Your gear turns the drive of a toy car through a right angle and passes it on, slower, to the next shaft. It runs loose on a fixed 2 mm steel shaft.

Take the face towards the motor as datum, measuring away from the motor. The motor's pinion has 9 teeth, module 0.5, 20 degrees, tip radius 2.88 mm. Its axis crosses the shaft's at right angles, 3.28 mm in front of the datum, and the pinion covers 2.1 to 12.1 mm from the shaft's axis. A shoulder 3 mm across, 0.15 mm in front of the datum, stops the gear on this side.

Behind the datum, a 28-tooth wheel of the same module must be driven, on a parallel shaft 9.625 mm away. It lies from 1.83 to 3.63 mm, and its tips pass behind your gear's rim. The next loose gear's flat face is at 5.03 mm and turns at another speed.

Each of the two steps should slow the drive about three times. The motor stalls at 1.5 mN m and runs at up to 6,800 rpm. Yearly need: 5,000.

With 28 face teeth against 9, the first step is 3.1:1. A 10-tooth pinion on the back gives 2.8:1 in the second, and with a profile shift of 0.25 it fits the 9.625 mm centres.

Acetal runs on steel without oil, and moulding makes both sets of teeth in one piece. The loads are small: 1.5 mN m on the motor pinion's 2.25 mm pitch radius is 0.7 N. The back pinion bears the most: 4.7 mN m on its 2.5 mm pitch radius is 1.9 N.

The disc is 15.2 mm across and only 1.2 mm thick, which leaves 0.6 mm to the wheel that passes behind it. The face teeth are 1.2 mm high and fill a ring 0.8 mm wide at the rim. They taper towards their tips, so they leave the mould. The motor pinion's tips clear the disc by 0.4 mm, and still by 0.25 mm when the gear lies against the shoulder.

The back pinion ends 0.5 mm short of the next gear. Only a nose 3.5 mm across touches it, which keeps the rubbing near the shaft. The bore is 2.1 mm, with lead-ins.

The model, in FreeCAD:

```python
"""Crown gear. A disc on z = 0 with 28 face teeth below it and 10 spur teeth on its back."""

import FreeCAD as App
import Part
from FreeCAD import Vector
from math import acos, asin, cos, degrees, pi, radians, sin, sqrt, tan

RUN_BORE = 2.1
BORE_LEAD, BORE_FLARE = 0.3, 0.18  # depth and width of the lead-in at a bore's mouth
RAIL_W = 10
RAIL_Y = 33
COLLAR_L = 2.5
SHEET = 2
MODULE, PRESSURE_ANGLE = 0.5, 20
THINNING, ROOT_FILLET = 0.04, 0.15  # of each tooth
PROFILE_SHIFT, UNSHIFTED_TEETH = 0.25, 17  # in modules, on gears of fewer teeth than this
WHEEL_TEETH = 28
STEP_TEETH = 10
PINION_TEETH = 9
GEAR_L = 5.7
GEAR_NOSE_D = 3.5
GEAR_NOSE_L = 0.5
CROWN_DISC, CROWN_TOOTH_H, CROWN_RING, CROWN_CLEARANCE = 1.2, 1.2, 0.8, 0.4
CROWN_ROOT, CROWN_TIP = (0.47, 0.73), (0.17, 0.11)  # half thickness of a tooth at its inner and outer end
MOTOR_Y = -3.8


def mesh_radius(teeth):
    """The pitch radius with the profile shift: the teeth reach one module beyond it."""
    return MODULE * (teeth / 2 + (PROFILE_SHIFT if teeth < UNSHIFTED_TEETH else 0))


def toward(point, distance, angle):
    return point + Vector(distance * cos(radians(angle)), distance * sin(radians(angle)), 0)


RIGHT_OUT = -RAIL_Y + RAIL_W / 2  # outer face of the gearbox's right plate; y runs to the car's left, against the gear's +Z
RIGHT_IN = RIGHT_OUT + SHEET
SECOND_Y = RIGHT_IN + 2 * GEAR_L
FIRST_IDLER_Y = SECOND_Y + COLLAR_L
CROWN_Y = MOTOR_Y - mesh_radius(PINION_TEETH) - MODULE - CROWN_CLEARANCE  # the roots of its teeth clear the pinion's tips
CROWN_L = CROWN_Y - FIRST_IDLER_Y


def gear_outline(teeth):
    """Involute teeth, radial below the base circle and rounded at the root; the first tooth's middle lies on +X."""
    pitch_r = MODULE * teeth / 2
    base_r = pitch_r * cos(radians(PRESSURE_ANGLE))
    tip_r, root_r = mesh_radius(teeth) + MODULE, mesh_radius(teeth) - 1.25 * MODULE
    thickness = pi * MODULE / 2 + 2 * (mesh_radius(teeth) - pitch_r) * tan(radians(PRESSURE_ANGLE)) - THINNING

    def half_angle(r):
        roll, at_pitch = acos(min(base_r / r, 1)), radians(PRESSURE_ANGLE)
        return degrees(thickness / (2 * pitch_r) + tan(at_pitch) - at_pitch - tan(roll) + roll)

    # the root fillet touches the root circle and the radial part of the flank
    origin = Vector(0, 0, 0)
    fillet_r = root_r + ROOT_FILLET  # radius on which the fillets' centres lie
    fillet_angle = degrees(asin(ROOT_FILLET / fillet_r))
    fillet_top_r = sqrt(fillet_r**2 - ROOT_FILLET**2)
    foot = half_angle(base_r)
    pitch = 360 / teeth

    edges = []
    for k in range(teeth):
        middle = k * pitch

        def flank(r, side):
            return toward(origin, r, middle + side * half_angle(r))

        def root_fillet(side):
            angle = middle + side * foot
            center = toward(origin, fillet_r, angle + side * fillet_angle)
            return [
                toward(origin, root_r, angle + side * fillet_angle),
                toward(center, ROOT_FILLET, angle - side * (135 - fillet_angle / 2)),
                toward(origin, fillet_top_r, angle),
            ]

        rise, fall = root_fillet(-1), root_fillet(1)[::-1]
        radii = (base_r, (base_r + tip_r) / 2, tip_r)
        root_end = foot + fillet_angle
        edges += [
            Part.Arc(*rise).toShape(),
            Part.LineSegment(rise[-1], flank(base_r, -1)).toShape(),
            Part.Arc(*[flank(r, -1) for r in radii]).toShape(),
            Part.Arc(flank(tip_r, -1), toward(origin, tip_r, middle), flank(tip_r, 1)).toShape(),
            Part.Arc(*[flank(r, 1) for r in reversed(radii)]).toShape(),
            Part.LineSegment(flank(base_r, 1), fall[0]).toShape(),
            Part.Arc(*fall).toShape(),
            Part.Arc(*[toward(origin, root_r, middle + a) for a in (root_end, pitch / 2, pitch - root_end)]).toShape(),
        ]
    return Part.Face(Part.Wire(edges))


def bore(d, z0, z1):
    """A through bore along Z with a lead-in at both mouths, to be subtracted."""
    r = d / 2
    return Part.makeCylinder(r, z1 - z0, Vector(0, 0, z0)).multiFuse([
        Part.makeCone(r + BORE_FLARE, r, BORE_LEAD, Vector(0, 0, z0)),
        Part.makeCone(r, r + BORE_FLARE, BORE_LEAD, Vector(0, 0, z1 - BORE_LEAD)),
    ])


outer = mesh_radius(WHEEL_TEETH) + MODULE
sections = []
for r, root, tip in zip((outer - CROWN_RING, outer), CROWN_ROOT, CROWN_TIP):
    sections.append(Part.makePolygon([
        Vector(r, -root, 0),
        Vector(r, -tip, -CROWN_TOOTH_H),
        Vector(r, tip, -CROWN_TOOTH_H),
        Vector(r, root, 0),
        Vector(r, -root, 0),
    ]))
tooth = Part.makeLoft(sections, True, True)
crown_teeth = [
    tooth.rotated(Vector(0, 0, 0), Vector(0, 0, 1), (k + 0.5) * 360 / WHEEL_TEETH)
    for k in range(WHEEL_TEETH)
]

disc = Part.makeCylinder(outer + MODULE / 5, CROWN_DISC)
step = gear_outline(STEP_TEETH).extrude(Vector(0, 0, CROWN_L - GEAR_NOSE_L))
nose = Part.makeCylinder(GEAR_NOSE_D / 2, CROWN_L)
gear = disc.multiFuse(crown_teeth + [step, nose]).removeSplitter()
gear = gear.cut(bore(RUN_BORE, 0, CROWN_L))

result = gear
Part.show(result)
```
